To grip an 11 mm motor shaft, a gearbox's hollow input hub is squeezed from outside. The hub's end is 21.99 mm across, slit on two opposite sides, with a slit sleeve inside. From a 24 mm shoulder on the hub, z = 0, there are 14.5 mm before the motor's recess, and whatever turns must stay within 25 mm of the axis. A 5 mm hex key comes in from one side at z = 7, on a line 15.5 mm from the axis and square to the slits. The hub also has a 4.2 mm hole at z = 7, a quarter turn from the slits, to keep both pieces in line. The grip must hold 36 N m in both directions at up to 7,000 rpm, so balance matters. Customers tighten it once per motor; 2,000 are made a year.

A 5 mm key means an M6 cap screw. It must be grade 12.9, as an 8.8 yields at about 13 kN. At 17 N m it pulls about 14 kN, and the grip on the shaft is roughly 2π × 0.12 × 14 kN × 5.5 mm = 58 N m, less what bending ring, hub and sleeve takes. That leaves room over 36 N m, to be tested.

The ring is turned from 42CrMo4, which stands the thread's load and the bending: 42 mm outside, 22 mm inside, 14 mm wide, so it ends 0.5 mm before the motor's recess. One 1.5 mm slit faces the hub's. The screw's head sits in a 10.5 mm pocket, 6.5 mm from the slit's middle, and its outer corner stays at 24 mm from the axis.

A flat opposite the slit thins the back from 10 to 7.7 mm. The ring closes more easily there, and the flat balances the metal missing at the slit. An M4 set screw enters the hub's hole from the side, clear of the back, which bends most.

CAD program (CadQuery, mm):

```python
"""Clamp ring. Slit on +y; the tangential screw comes from -x and draws the slit shut. The set screw lies on +x, clear of the back, which bends most."""

import cadquery as cq

LEAD = 0.5  # lead-in of seats and bores
CLEAR = {5: 5.5, 6: 6.6}
HUB_END_D = 22
SLIT_W = 1.5
CLAMP_D, CLAMP_W, CLAMP_FLAT = 42, 14, 18.7  # the flat eases the ring's back and balances the slit side
CLAMP_M = 6
CLAMP_OFFSET = 15.5
CLAMP_SEAT = 6.5
CLAMP_POCKET = 10.5
SET_M = 4

ring = (
    cq.Workplane("XY")
    .circle(CLAMP_D / 2)
    .circle(HUB_END_D / 2)
    .extrude(CLAMP_W)
    .edges("%CIRCLE")
    .chamfer(LEAD)
)

slit = cq.Workplane("XY").box(SLIT_W, CLAMP_D, CLAMP_W, centered=(True, False, False))
flat = (
    cq.Workplane("XY")
    .box(CLAMP_D, CLAMP_D, CLAMP_W, centered=(True, False, False))
    .translate((0, -CLAMP_FLAT - CLAMP_D, 0))
)
ring = ring.cut(slit).cut(flat)

clamp_axis = cq.Workplane("YZ", origin=(0, CLAMP_OFFSET, CLAMP_W / 2))
thread = clamp_axis.circle(CLAMP_M / 2).extrude(CLAMP_D / 2)
clearance = clamp_axis.circle(CLEAR[CLAMP_M] / 2).extrude(-CLAMP_SEAT)
pocket = clamp_axis.workplane(offset=-CLAMP_SEAT).circle(CLAMP_POCKET / 2).extrude(-CLAMP_D / 2)
ring = ring.cut(thread).cut(clearance).cut(pocket)

set_screw = cq.Workplane("YZ", origin=(0, 0, CLAMP_W / 2)).circle(SET_M / 2).extrude(CLAMP_D)
ring = ring.cut(set_screw)

result = ring
```
